- **Job:** a hand lever whose cam pulls a grooved hose adapter down onto a rubber gasket and keeps it there. 10,000 a year.
- **Datum:** the pivot, arm shut. "In" is toward the hose axis, "down" toward the pipe.
- **Pivot:** 10.92 mm pin, in a slot 18 mm wide.
- **Adapter:** surface 9.55 mm in. Round groove of radius 11.1 mm, its centre 4.8 mm in and 5.05 mm down before the gasket gives. Squeeze wanted when shut: 0.6 mm or more, past dead centre.
- **Socket bore:** 9.2 mm in; must be clear with the arm raised 120°.
- **Stops:** shut, a sill 6.5 mm out and 21.6 mm down, sloping 43° off the axis. Raised, a face 7.5 mm in and 13 mm up, rising outward at 30°.
- **Locking wire:** 2 mm, 13.5 mm out and 1 mm up, with 1 mm of play; it must catch the arm within 5°.
- **Pull ring** at the end: three 2 mm wires side by side, 6.6 mm in all. It hangs 40 mm below its hole and may reach 146 mm down.
- **Pipe:** surface 13.3 mm in.
- **Loads:** 12.8 kN on the cam, 250 N by hand at the end.
- Mud, sewage, diesel.

The cam rubs under load in dirty water, so I choose brass CW617N, which needs no coating. It is hot forged on its side: parting at mid-width, 3° draft, 1.5 mm of stock where the lobe is milled.

The lobe's 9.5 mm radius fits inside the 11.1 mm groove. Thrown 9.1 mm, it squeezes the gasket 0.9 mm at dead centre and 0.7 mm at rest, 9° later. The hub's low side is 8.5 mm in radius, so the raised arm clears the bore by 0.7 mm.

A flat heel, 15 mm out, lies just under the locking wire and also forms the raised stop. The neck is about 11 mm thick: 250 N x 77 mm gives some 60 MPa, well within forged brass.

The handle is a T: a 16 mm back for the palm and a 6 mm web. The 7 mm eye sits 97 mm down in an 8 mm boss, so the ring ends near 137 mm, inside the limit.

CAD program (CadQuery, mm):

```python
"""Cam arm."""

from math import acos, cos, degrees, radians, sin, tan
import cadquery as cq

PIVOT_D = 11
ARM_W, WEB_T, BOSS_T = 16, 6, 8
HUB_R, LOBE_R, LOBE_THROW, LOBE_ANGLE = 8.5, 9.5, 9.1, 230
LOBE_FROM, LOBE_TO, LOBE_STOCK = 288, 135, 1.5  # the milled arc of the lobe
HEEL_X, HEEL_L, HEEL_R = 15, 12, 2  # its top lies under the clip, which stops the arm within 5 degrees of shut
BACK_X, FLANGE_X, WEB_X = 23, 19.5, 8
BACK_ANGLE, KNEE_R = 24, 16
THROAT_ANGLE, THROAT_Y, THROAT_R = 43, -35.5, 5
ARM_L, TIP_ANGLE, TIP_R = 114.5, 24, 6
EYE_AT, EYE_D = (14.5, -97), 7
BOSS_Y, BOSS_R, BOSS_X = -86, 3, 7
FORGE_DRAFT, FORGE_ROUND, FORGE_FILLET = 3, 1, 1.5


def polar(r, angle, centre=(0, 0)):
    return (centre[0] + r * cos(radians(angle)), centre[1] + r * sin(radians(angle)))


def slope(angle):
    return tan(radians(angle))


def arm_forging():
    """The arm as forged, parted at z = 0, with stock on the lobe."""
    lobe, lobe_r = polar(LOBE_THROW, LOBE_ANGLE), LOBE_R + LOBE_STOCK
    crown = LOBE_ANGLE - degrees(acos((HUB_R - lobe_r) / LOBE_THROW))
    flange = BACK_X - FLANGE_X
    tip = lambda x, up=0: (x, -ARM_L + up + (x - WEB_X) * slope(TIP_ANGLE))
    throat = lambda y: (FLANGE_X - (y - THROAT_Y) * slope(THROAT_ANGLE), y)
    knee = (BACK_X, -HEEL_L - (BACK_X - HEEL_X) / slope(BACK_ANGLE))

    # neck, back, bent tip, heel and head
    corners = [
        (throat(THROAT_Y), THROAT_R),
        (tip(FLANGE_X, flange + 0.5), TIP_R - flange),
        (tip(WEB_X, flange + 0.5), FORGE_FILLET),
        (tip(WEB_X), FORGE_FILLET),
        (tip(BACK_X), TIP_R),
        (knee, KNEE_R),
        ((HEEL_X, -HEEL_L), THROAT_R),
        ((HEEL_X, 0), HEEL_R),
    ]
    outline = (
        cq.Workplane()
        .polyline([throat(-LOBE_R)] + [point for point, _ in corners] + [(HUB_R, 0)])
        .threePointArc(polar(HUB_R, crown / 2), polar(HUB_R, crown))
        .lineTo(*polar(lobe_r, crown, lobe))
        .close()
    )
    frame = cq.Sketch().face(outline.val()).push([lobe]).circle(lobe_r).reset().clean()
    corners += [(throat(-lobe_r - THROAT_R), THROAT_R), ((HUB_R, 0), HEEL_R)]
    for (x, y), r in corners:
        frame = frame.reset().vertices(cq.selectors.NearestToPointSelector((x, y, 0))).fillet(r)
    half = (
        cq.Workplane()
        .placeSketch(frame.reset())
        .extrude(ARM_W / 2, taper=FORGE_DRAFT)
        .edges(">Z")
        .fillet(FORGE_ROUND)
    )

    # the web
    web = (
        cq.Workplane()
        .polyline([(WEB_X, -HEEL_L), tip(WEB_X + 2, flange / 2), tip(FLANGE_X + 1, flange / 2), (FLANGE_X + 1, THROAT_Y + THROAT_R)])
        .close()
        .extrude(WEB_T / 2, taper=FORGE_DRAFT)
    )
    half = half.union(web)
    for side in ("<X", ">X"):  # its free edge, then its root
        half = (
            half.edges()
            .filter(lambda e: abs(e.Center().z - WEB_T / 2) < 0.1)
            .edges(side)
            .fillet(FORGE_FILLET)
        )

    # the boss round the eye
    brow = (
        cq.Workplane()
        .moveTo(FLANGE_X + 1, EYE_AT[1] + EYE_D / 2)
        .radiusArc((BOSS_X, BOSS_Y), -2 * EYE_D)
        .lineTo(*tip(WEB_X + 1.5, flange / 2))
        .lineTo(*tip(FLANGE_X + 1, flange / 2))
        .close()
    )
    eye = cq.Sketch().face(brow.val()).vertices(">Y").fillet(BOSS_R).reset()
    boss = (
        cq.Workplane()
        .placeSketch(eye)
        .extrude(BOSS_T / 2, taper=FORGE_DRAFT)
        .edges(">Z")
        .fillet(FORGE_ROUND)
    )
    half = half.union(boss)
    return half.union(half.mirror("XY"))


def lobe_outline():
    """The milled face: out of the throat, round the lobe, and off past the hub."""
    lobe = polar(LOBE_THROW, LOBE_ANGLE)
    start, end = polar(LOBE_R, LOBE_FROM, lobe), polar(LOBE_R, LOBE_TO, lobe)
    throat = polar(THROAT_R, THROAT_ANGLE, polar(LOBE_R + THROAT_R, LOBE_FROM, lobe))
    run_in = polar(THROAT_R, THROAT_ANGLE - 90, throat)
    run_out = polar(LOBE_THROW + THROAT_R, LOBE_TO - 90, end)
    return [run_in, throat, start, end, run_out]


forging = arm_forging()
run_in, throat, start, end, run_out = lobe_outline()
milled = (
    cq.Workplane(origin=(0, 0, -ARM_W))
    .polyline([end, run_out, (-2 * LOBE_R, run_out[1]), (-2 * LOBE_R, run_in[1]), run_in, throat])
    .radiusArc(start, -THROAT_R)
    .radiusArc(end, LOBE_R)
    .close()
    .moveTo(0, 0)
    .circle(PIVOT_D / 2)
    .moveTo(*EYE_AT)
    .circle(EYE_D / 2)
    .extrude(2 * ARM_W)
)

result = forging.cut(milled)
```
